At the top of a syringe pump's drive, one block has to hold the end of a 12 mm guide rod, the lead screw's upper bearing (626, 19 mm across and 6 wide, no thrust) and the plate of the valve motor. With the rod's axis as datum, the screw is 33 mm to the right; a face plate lies 17 mm in front, with 3 mm dowels standing out 5 mm at -0.5 and 41.5 mm to the right and M4 screw holes at -9.5 and 50.5; the motor's plate lies 26 mm behind, with like dowels at 15 and 29 and M4 holes at 6 and 38, all at one height. When the pump stalls the rod pushes sideways with 92 N; a sensor lead needs an M3 clip on the left face, 14 mm behind the axis, and 150 blocks a year are used indoors.

Rod, bearing and two plates must agree in position, so I mill their seats into one piece of 6061-T6, 72 by 43 by 16 mm, and anodise it.

The rod sits in a 12.02 mm bore through the full 16 mm. The stall's 92 N spreads to 92 / (12 × 16) = 0.5 MPa there. An M4 set screw from the left face pins the rod. The bearing is pressed from below into an 18.98 mm seat, 6 mm deep; above it the bore narrows to 13 mm, which holds the outer ring and stays clear of the inner one.

Dowel holes of 3.02 mm, 5.5 mm deep, slide over the plates' dowels and set the position, so the M4 threads beside them only have to clamp: 10.2 mm deep in front, 8.2 behind. The clip gets a 6 mm deep M3 thread.

The part in CadQuery (millimetres):

```python
"""Upper block. x = 0 lies 16.5 mm to the right of the rod's axis, y = 0 is level with it, and z = 0 is the underside."""

import cadquery as cq


class Thread:
    def __init__(self, d, pitch, core):
        self.d, self.pitch, self.core = d, pitch, core


M3 = Thread(3, 0.5, 2.5)
M4 = Thread(4, 0.7, 3.3)
LEAD_IN = 0.4
DOWEL_D = 3
DOWEL_DEPTH = 5.5
B626_D, B626_W = 19, 6
B626_SEAT = B626_D - 0.02
PANEL_T = 8
FACE_T = 7
ROD_D, ROD_X, SCREW_X, ROD_Y = 12, -16.5, 16.5, 32
BLOCK_X, BLOCK_FRONT, BLOCK_R = (-32, 40), PANEL_T + FACE_T - ROD_Y, 2
BLOCK_SCREW_X, BLOCK_DOWEL_X, BLOCK_TAP = (-26, 34), (-17, 25), 10.2
UPPER_T = 16
UPPER_BACK = 26
BEARING_RELIEF = 13
CLIP_Y = 14
CLIP_TAP = 6
VALVE_OFFSET = 5.5
PLATE_SCREW_X = 16
PLATE_DOWEL_X = 7
PLATE_TAP = 8.2


def span(values):
    return values[1] - values[0]


def seat(wp, points, d, depth=None):
    """A fitting bore with its lead-in."""
    return wp.pushPoints(points).cskHole(d, d + 2 * LEAD_IN, 90, depth)


def drilled_depth(thread, depth):
    return depth + 1.5 * thread.pitch


def tapped(wp, points, thread, depth):
    """A blind thread, with the tap drill running on under it."""
    wp = wp.pushPoints(points).hole(thread.d, depth)
    return wp.pushPoints(points).hole(thread.core, drilled_depth(thread, depth))


def dowel_hole(wp, points, d, depth):
    """A blind reamed hole, with the drill running on under it."""
    return seat(wp, points, d, depth).pushPoints(points).hole(d - 0.2, depth + 1)


block = (
    cq.Workplane("XY", origin=(BLOCK_X[0], BLOCK_FRONT, 0))
    .box(span(BLOCK_X), UPPER_BACK - BLOCK_FRONT, UPPER_T, centered=False)
    .edges("|Z")
    .fillet(BLOCK_R)
)

# Screw and dowel holes for the face plate
block = block.faces("<Y").workplane(origin=(0, 0, UPPER_T / 2))
block = tapped(block, [(x, 0) for x in BLOCK_SCREW_X], M4, BLOCK_TAP)
block = dowel_hole(block, [(x, 0) for x in BLOCK_DOWEL_X], DOWEL_D + 0.02, DOWEL_DEPTH)

# The guide rod's bore with its set screw
block = block.faces(">Z").workplane(origin=(ROD_X, 0, 0))
block = seat(block, [(0, 0)], ROD_D + 0.02)
block = block.faces("<X").workplane(origin=(0, 0, UPPER_T / 2)).hole(M4.d, ROD_X - BLOCK_X[0])

# The lead screw's bearing seat
block = block.faces("<Z").workplane(origin=(SCREW_X, 0, 0))
block = seat(block, [(0, 0)], B626_SEAT, B626_W).pushPoints([(0, 0)]).hole(BEARING_RELIEF)

# Valve plate screws and dowels
block = block.faces(">Y").workplane(origin=(VALVE_OFFSET, 0, UPPER_T / 2))
block = tapped(block, [(k * PLATE_SCREW_X, 0) for k in (-1, 1)], M4, PLATE_TAP)
block = dowel_hole(block, [(k * PLATE_DOWEL_X, 0) for k in (-1, 1)], DOWEL_D + 0.02, DOWEL_DEPTH)

# Clip screw
block = block.faces("<X").workplane(origin=(0, CLIP_Y, UPPER_T / 2))
result = tapped(block, [(0, 0)], M3, CLIP_TAP)
```
